- Job: brace the flat end plate of a welded underwater hull, so that its seam with the floor isn't bent open.
- Datum: the inside corner where floor and end plate meet.
- The end plate is 10 thick, 388 wide inside and 194 high, up to the underside of a rim.
- The first cross rib stands on the floor 85 from the end plate; it is 24 high here.
- Two braces share each end, 56 either side of the centre plane.
- Cable sockets pass through the front plate 28 and 84 from the centre plane, 156 high, with nuts 28 across corners.
- A watertight weld runs along the corner and must not be interrupted.
- Water presses on the plate with 0.5 MPa.
- Yearly need: 160.

The plate wants to bow inward and hinge about its bottom seam. An upright bar alone would stiffen the plate but leave that hinge. I make an L-shaped knee: one leg runs up the plate to the rim, the other along the floor to the first rib, so the bending moment goes into the floor structure.

The upright leg is 20 mm deep and the floor leg 24, level with the rib it meets. A 30 mm radius fills the inside corner, where the moment is highest. I estimate 65 MPa there, against 80 for welded 5052; the pressure test has to confirm it.

The outer corner is cut off by 8 mm, so the watertight seam runs through under the knee. At 10 mm thick the knee fits easily between the socket nuts. It is a flat laser-cut piece, in the hull's own alloy for welding.

The model, in build123d:

```python
"""End rib."""

from build123d import *

HULL_FRONT = -335
HULL_REAR = 565
HULL_FLOOR = 100
HULL_TOP = 300
HULL_T = 6
END_T = 10
HULL_X = (HULL_FRONT + HULL_REAR) / 2
RIB_PITCH = 100
RIB_COUNT = 8
RIB_T = 10
RIB_DEPTH = 24
END_RIB_DEPTH = 20
END_HAUNCH = 30
SNIPE = 8
*RIB_X, FLOOR_RIB_X = [HULL_X + (k - (RIB_COUNT - 1) / 2) * RIB_PITCH for k in range(RIB_COUNT)]
WELD_GAP = 0.04
height = HULL_TOP - HULL_FLOOR - HULL_T

reach = RIB_X[0] - RIB_T / 2 - HULL_FRONT - END_T - WELD_GAP
with BuildPart() as rib:
    with BuildSketch() as outline:
        Polygon((SNIPE, 0), (reach, 0), (reach, RIB_DEPTH), (END_RIB_DEPTH, RIB_DEPTH), (END_RIB_DEPTH, height), (0, height), (0, SNIPE), align=None)
        fillet(outline.vertices().sort_by_distance((END_RIB_DEPTH, RIB_DEPTH, 0))[0], END_HAUNCH)
    extrude(amount=RIB_T / 2, both=True)

result = rib.part
```
